- A thin steel band seals the slot of a moving profile. Where it passes through the slide it is lifted; this part lays it back on the slot at each end of the slide.
- Datum: the profile's face, and the slide's middle.
- Band: hardened stainless, 20 x 0.1 mm. It lies on the face from 86 mm outward. Inward it climbs 15.3 mm over 56 mm. Bending stress at most 400 MPa.
- Seat: the floor of the slide, 22 mm above the profile's face, in a channel 22 mm wide. One M4 thread 79 mm from the middle. The slide ends at 101.5 mm.
- Sliding speed 0.6 m/s, without lubrication; contact force is only the band's spring.
- Some dust and small chips arrive on the band.
- Quantity: 300 a year, two per machine.

A steel band rubs here dry at 0.6 m/s, so the part is acetal, which slides on steel without grease. It is a constant profile with one hole, milled from plate; 300 a year do not call for a mould.

The sliding face follows the band 0.3 mm above it: down the slope, round a 30 mm radius, then flat along the profile. That radius limits the band's stress to 200,000 x 0.1/(2 x 30) = 333 MPa.

The block is 26 mm long, from 71 to 97 mm, so it covers the whole bend and ends inside the slide. Its outer lower edge has a 1 mm chamfer. It is 21.4 mm wide, 0.3 mm clear of the channel on each side, and so cannot turn on its single screw.

The M4 head is sunk from the sliding face, to 8 mm from the seat. It lies more than 6 mm behind the face and never meets the band.

The model, in FreeCAD:

```python
"""Band deflector. Lays the band back on the slot at each end of the slide.
The profile's face lies at y = -265 and the seat at y = -243; z counts from the slide's middle, x from the middle of the band."""

import FreeCAD as App
import Part
from FreeCAD import Vector

PY = Vector(0, 1, 0)
CLEARANCE = {3: 3.4, 4: 4.5, 5: 5.5, 6: 6.6, 8: 9, 10: 11}
COUNTERBORE = {4: 8, 5: 10, 6: 11, 8: 15}
Z_GUIDE_HEIGHT = 33
Z_BACK = -265
Z_RAIL_SEAT = -276
Z_SLIDE_FLOOR = Z_RAIL_SEAT + Z_GUIDE_HEIGHT
DRIVER_FLOOR = -253
BAND_THICK = 0.1
BAND_CHANNEL = 22
BAND_RADIUS = 30
BAND_RAMP = 86
SADDLE_THICK, SADDLE_HALF, GLIDER_PLAY = 3, 36, 0.3
DEFLECTOR_END, DEFLECTOR_LENGTH, DEFLECTOR_SCREW, DEFLECTOR_SEAT = 97, 26, 79, 8  # from the middle of the slide


def counterbored(size, depth, sink_depth, along, point):
    hole = Part.makeCylinder(CLEARANCE[size] / 2, depth, point, along)
    sink = Part.makeCylinder(COUNTERBORE[size] / 2, sink_depth, point, along)
    return hole.fuse(sink)


DEFLECTOR_HOLE = counterbored(4, Z_SLIDE_FLOOR - Z_BACK, Z_SLIDE_FLOOR - Z_BACK - DEFLECTOR_SEAT, PY, Vector(0, Z_BACK, DEFLECTOR_SCREW))

half = BAND_CHANNEL / 2 - GLIDER_PLAY
lift = BAND_THICK + GLIDER_PLAY
low, high = Z_BACK + lift, DRIVER_FLOOR + SADDLE_THICK + GLIDER_PLAY + lift
start = DEFLECTOR_END - DEFLECTOR_LENGTH
ramp_start = SADDLE_HALF - 6
ramp_y = high + (low - high) * (start - ramp_start) / (BAND_RAMP - ramp_start)
chamfer = 1

# Seen along x: the ramp, the flat under the band, the chamfered end and the seat
side = [
    (ramp_y, start),
    (low, BAND_RAMP),
    (low, DEFLECTOR_END - chamfer),
    (low + chamfer, DEFLECTOR_END),
    (Z_SLIDE_FLOOR, DEFLECTOR_END),
    (Z_SLIDE_FLOOR, start),
]
points = [Vector(-half, y, z) for y, z in side]
part = Part.Face(Part.makePolygon(points + points[:1])).extrude(Vector(2 * half, 0, 0))

# The band bends where the ramp meets the flat
bend = [e for e in part.Edges if e.CenterOfMass.distanceToPoint(Vector(0, low, BAND_RAMP)) < 0.01]
part = part.makeFillet(BAND_RADIUS, bend)

result = part.cut(DEFLECTOR_HOLE).removeSplitter()
Part.show(result)
```
